- Supports the rear of a coolant tank from a steel bracket. Two a tank, 3,000 a year.
- Tank: HDPE, 3 mm wall, with an 8 mm hole at each support. The lug must close this hole for good; coolant stands behind it.
- Bracket: 1.5 mm sheet, parallel to the wall and 8 mm from it, with a 4.8 mm hole on the lug's axis.
- An M4 × 8 screw with a 0.9 mm lock washer comes through the bracket. It must bear being undone for service.
- 8 mm of foam covers the tank round the lug.
- Load: 15 N across the axis, at the bracket.
- Coolant is water or glycol at -15 to +35 °C.

To seal the hole permanently the lug must fuse with the tank, so it is HDPE too. It is turned from rod, since a round part can be spin welded.

A spigot 8 mm in diameter and 2.5 long centres it in the wall. Above it the 18 mm body gives the weld a broad ring. It must reach 8 mm through the foam to the bracket. But the weld melts away about 0.5 mm under the shoulder, and a body turned 8 mm long would end that much short of the bracket. So the body is 8.5 long, and the lug 11 overall. Once welded, it fills the 3 mm wall and the 8 mm to the bracket.

A thread cut in HDPE would wear out with service, so the lug has a 5.6 mm hole for a brass M4 insert 6 mm long, set with heat. The screw enters by 8 - 0.9 - 1.5 = 5.6 mm. The hole is 7 mm deep and its drill point ends at 7 + 0.3 × 5.6 = 8.7, which leaves 2.3 mm of solid plastic before the coolant.

The usual M4 insert of this kind asks for those 5.6 mm. A 5 mm hole would be 0.6 mm too narrow, and the insert would push up melt under the bracket.

The load is small: 15 N × 8 mm on an 18 mm round gives 0.2 MPa at the weld.

The model, in build123d:

```python
"""Tank lug."""

from build123d import *

Z = Vector(0, 0, 1)
SIDES = (-1, 1)
CUT = Mode.SUBTRACT
DRILL_POINT = 0.3
DECK_Z = 429
TANK_WALL = 3
TANK_BODY_WIDE = 70
TANK_ROOF = 632
TANK = Vector(-142, 0, DECK_Z)
NECK = Vector(TANK.X, 160, TANK_ROOF)  # the tank's filler neck, from which the lugs are placed
SPIGOT_PILOT = 8
TANK_BRACKET_X = -99
TANK_LUGS = [Vector(TANK.X + TANK_BODY_WIDE / 2, NECK.Y + s * 16, 582 + s * 25) for s in SIDES]  # the tank's tail hangs by them on the bracket
TANK_LUG_D = 18
TANK_LUG_LONG = TANK_BRACKET_X - TANK_LUGS[0].X  # from the tank's wall, once welded
TANK_LUG_MELT = 0.5  # the weld melts this much away under the shoulder
TANK_LUG_HOLE = (5.6, 7)  # for a heat-set M4 insert


def rod(start, way, d, length, mode=Mode.ADD):
    """A cylinder from a point, or from each of a list of points."""
    with Locations(*[Plane(Vector(p), z_dir=way).location for p in (start if isinstance(start, list) else [start])]):
        Cylinder(d / 2, length, align=(Align.CENTER, Align.CENTER, Align.MIN), mode=mode)


def drill(start, way, d, depth):
    rod(start, way, d, depth, CUT)


def cone(start, way, d_start, d_end, length, mode=CUT):
    with Locations(*[Plane(Vector(p), z_dir=way).location for p in (start if isinstance(start, list) else [start])]):
        Cone(d_start / 2, d_end / 2, length, align=(Align.CENTER, Align.CENTER, Align.MIN), mode=mode)


def blind(start, way, d, depth):
    """A hole that ends in the drill's point."""
    drill(start, way, d, depth)
    cone([Vector(p) + way * depth for p in (start if isinstance(start, list) else [start])], way, d, 0, DRILL_POINT * d)


def turned(*profile, mode=Mode.ADD):
    """A body of revolution about z, from the (diameter, z) corners of its section."""
    with BuildSketch(Plane.XZ) as section:
        Polygon(*[(d / 2, z) for d, z in profile], align=None)
    revolve(section.sketch, Axis.Z, mode=mode)


with BuildPart() as lug:
    turned((0, -TANK_WALL), (SPIGOT_PILOT, -TANK_WALL), (SPIGOT_PILOT, -TANK_LUG_MELT), (TANK_LUG_D, -TANK_LUG_MELT), (TANK_LUG_D, TANK_LUG_LONG), (0, TANK_LUG_LONG))
    blind(Z * TANK_LUG_LONG, -Z, *TANK_LUG_HOLE)

result = lug.part
```
